- Holds down a 17 kg battery, 203 x 229 x 140 mm, and carries the electronics over it.
- Datum: middle of the battery's underside; y rearward.
- Stands on two decks: front, top at z = 77, from y = -123 forward; rear, z = 96, from y = 123 back. M4 nuts at (±60, -133) and (±60, 136).
- Bay: y = ±117. Tray sides: x = ±106.
- Outer shell rests at z = 146; M4 at (±92, -57), (±92, 35).
- Circuit board: M3 at (±70, -58), (±70, 29), (±70, 106), (0, -23), (0, 89).
- Fuse holder: M4 at (-29, -95), (49, -95).
- Service switch, on its own screwed stand on the rear deck: body x = ±25.5, from y = 141 back, underside at z = 121.5.
- Battery leads with fitted lugs rise at (84.5, ±96.5), in 8 mm bore grommets.
- A 6 mm foam pad, 100 mm behind the battery's front edge, is to be squeezed to 4.5 mm.
- A bump gives 21 m/s² forward.
- 600 a year; removed at each battery change.

In a bump the battery tries to tip over its front edge: 17 x 21 x 0.07 = 25 N·m, against 19 N·m from its weight. The pad must hold the other 6 N·m, about 60 N at 100 mm. A folded bridge of 1.5 mm sheet does that.

I use galvanised DX51D, laser-cut and bent, which needs no paint. The top's underside lies at z = 144.5, so the pad is squeezed to 4.5 mm, and its upper face meets the shell at 146. The two legs differ in length because the decks do. Their 26 mm feet take four screws from above. The service switch overhangs the rear foot by 2 mm, so it comes off first, with its stand; then the cover lifts straight off.

At 204 mm wide, it clears the tray's sides by 4 mm each. Pressed-in M4 nuts and M3 standoffs hold shell, fuse and board, so nobody has to reach underneath.

The two 12 mm lead holes open to the side edge through 10.4 mm mouths. The battery leads slip in sideways with their lugs on, followed by slit grommets.

CAD program (build123d, mm):

```python
"""Battery cover. The middle of the battery's underside lies at (0, 71, 32.5) here."""

from build123d import *

CLEAR = {3: 3.4, 4: 4.5, 5: 5.5, 6: 6.6, 8: 8.4, 10: 10.5}  # clearance holes
CLINCH = {3: (4.2, 6.3, 1.5), 4: (5.4, 7.9, 2), 5: (6.4, 8.7, 2)}  # self-clinching nuts: shank, body, height
STANDOFF_D = 4.2
LARGE_GROMMET = (8, 12)
GROMMET_MOUTH = 10.4


def both(*points):
    """The points, each with its mirror image across the middle."""
    return [(s * p[0], *p[1:]) for p in points for s in (-1, 1)]


FRONT_SEAM_Z = 112
REAR_SEAM_Z = 131
TRAY_T = 2.5
TRAY_Z = 30
TRAY_HALF = 106
BATTERY, BATTERY_Y, TERMINAL_POCKET = (203, 229, 140), 71, (20, 36, 38)  # on its broad face
BAY_PLAY = 2.5
LIP_T = 2.5
COVER_T, COVER_HALF, COVER_FOOT = 1.5, 102, 26
COVER_SCREWS = both((60, -62), (60, 207))
SHELL_SCREWS = both((92, 14), (92, 106))
BASE_BOARD_AT = (0, 102)
BASE_BOARD_SCREWS = [*both((70, -89), (70, -2), (70, 75)), (0, -54), (0, 58)]
FUSE_AT = (10, -24)
FUSE_PITCH = 78
FLOOR_Z = TRAY_Z + TRAY_T
BAY_Y = (BATTERY_Y - BATTERY[1] / 2 - BAY_PLAY, BATTERY_Y + BATTERY[1] / 2 + BAY_PLAY)
FRONT_DECK_Z, REAR_DECK_Z = FRONT_SEAM_Z - LIP_T, REAR_SEAM_Z - LIP_T  # the decks' upper faces
FOAM_GAP = TRAY_HALF - BATTERY[0] / 2
COVER_Z = FLOOR_Z + BATTERY[2] + FOAM_GAP + COVER_T


def polygon(points, radius=0.0):
    with BuildSketch(mode=Mode.PRIVATE) as outline:
        with BuildLine():
            Polyline(*points, close=True)
        make_face()
        if radius:
            fillet(outline.vertices(), radius)
    return outline.sketch


def folded(line, t, r):
    """The section of a sheet of thickness t that lies to the left of a line of points, bent to the inside radius r."""
    points = [Vector(*p) for p in line]
    ways = [(b - a).normalized() for a, b in zip(points, points[1:])]
    lefts = [Vector(-w.Y, w.X) for w in ways]
    mitres = [lefts[0], *[(a + b) / (1 + a.dot(b)) for a, b in zip(lefts, lefts[1:])], lefts[-1]]
    other = [p + m * t for p, m in zip(points, mitres)]
    with BuildSketch(mode=Mode.PRIVATE) as cut:
        add(polygon([*points, *reversed(other)]))
        for k in range(1, len(points) - 1):
            inner, outer = (other[k], points[k]) if ways[k - 1].cross(ways[k]).Z > 0 else (points[k], other[k])
            fillet(cut.vertices().sort_by_distance(inner)[0], r)
            fillet(cut.vertices().sort_by_distance(outer)[0], r + t)
    return cut.sketch


def along_x(sketch, half):
    """A section in y and z, drawn out to both sides."""
    with BuildPart(mode=Mode.PRIVATE) as solid:
        extrude(Plane.YZ * sketch, half, both=True)
    return solid.part


def holes(points, d, z, depth=12.0):
    """Upright holes through a sheet that lies at z."""
    return [Pos(x, y, z - depth / 2) * Solid.make_cylinder(d / 2, depth) for x, y in points]


def holder_screws(at=FUSE_AT):
    return [(at[0] + s * FUSE_PITCH / 2, at[1]) for s in (-1, 1)]


def base_posts():
    return [(BASE_BOARD_AT[0] + x, BASE_BOARD_AT[1] + y) for x, y in BASE_BOARD_SCREWS]


def terminals():
    """The battery's plus and minus, on the floors of their pockets."""
    depth, length, height = TERMINAL_POCKET
    return [Pos(BATTERY[0] / 2 - depth, BATTERY_Y + s * (BATTERY[1] - length) / 2, FLOOR_Z + BATTERY[2] - height + 12) * Rot(0, 90, 0) for s in (-1, 1)]


def battery_leads():
    return [(t.position.X + 3, t.position.Y) for t in terminals()]


front, rear, under = BAY_Y[0], BAY_Y[1], COVER_Z - COVER_T
line = [(front - COVER_FOOT, FRONT_DECK_Z), (front, FRONT_DECK_Z), (front, under), (rear, under), (rear, REAR_DECK_Z), (rear + COVER_FOOT, REAR_DECK_Z)]
with BuildPart() as cover:
    add(along_x(folded(line, COVER_T, COVER_T), COVER_HALF))
    add([*holes(COVER_SCREWS[:2], CLEAR[4], FRONT_DECK_Z), *holes(COVER_SCREWS[2:], CLEAR[4], REAR_DECK_Z),
         *holes([*SHELL_SCREWS, *holder_screws()], CLINCH[4][0], COVER_Z), *holes(base_posts(), STANDOFF_D, COVER_Z),
         *holes(battery_leads(), LARGE_GROMMET[1], COVER_Z)], mode=Mode.SUBTRACT)
    with Locations(*[(x, y, COVER_Z) for x, y in battery_leads()]):  # open to the edge: the leads slip in with their ends on
        Box(COVER_HALF, GROMMET_MOUTH, 4 * COVER_T, align=(Align.MIN, Align.CENTER, Align.CENTER), mode=Mode.SUBTRACT)

result = cover.part
```
